Two ball bearings in one aluminium housing must stay a fixed distance apart. This part does that for their outer rings; a steel part of the same length does it for the inner ones.

It must:
- slide into an 80 mm bore and fill the 39 mm between the bearings;
- touch only the outer rings, whose flat faces run from 71 to 78 mm across, and stay clear of the seals inside them;
- match the inner part's length, so that the bearings are not forced sideways;
- pass 1,200 N downward if the upper bearing takes the whole load.

The room is dry and between 10 and 35 °C. The shaft turns at 2 rpm. 300 are needed a year.

With only a steady push to carry, a plain ring turned from 6061 tube will do, and it expands with the housing round it.

The outside is 79.8 mm, so it slides into the 80 mm bore with 0.1 mm all round. The 74 mm bore stands 1.5 mm back from the outer rings' inner edge, clear of the seals. After its 0.5 mm chamfers it meets the flat of each ring from 75 to 78 mm. That is 360 mm², and 1,200 N presses on it with 3.3 MPa.

Length is the dimension that matters: 39 mm, turned to match the inner part. Aluminium grows more than steel, but over 15 K the difference is only 39 × 0.000011 × 15 = 0.006 mm.

The part in build123d (millimetres):

```python
"""Outer spacer."""

from build123d import *

LEAD_IN = 0.5
BEARING_W = 16
BEARING_SPAN = 55
SPACER_L = BEARING_SPAN - BEARING_W
OUTER_SPACER = (74, 79.8)


def ring_outline(bore, outside, length, edge=LEAD_IN):
    return [(bore + 2 * edge, 0), (outside - 2 * edge, 0), (outside, edge), (outside, length - edge),
            (outside - 2 * edge, length), (bore + 2 * edge, length), (bore, length - edge), (bore, edge)]


def half_section(outline):
    with BuildSketch(Plane.XZ) as section:
        Polygon(*[(d / 2, h) for d, h in outline], align=None)
    return section.sketch


with BuildPart() as spacer:
    revolve(half_section(ring_outline(*OUTER_SPACER, SPACER_L)), Axis.Z)

result = spacer.part
```
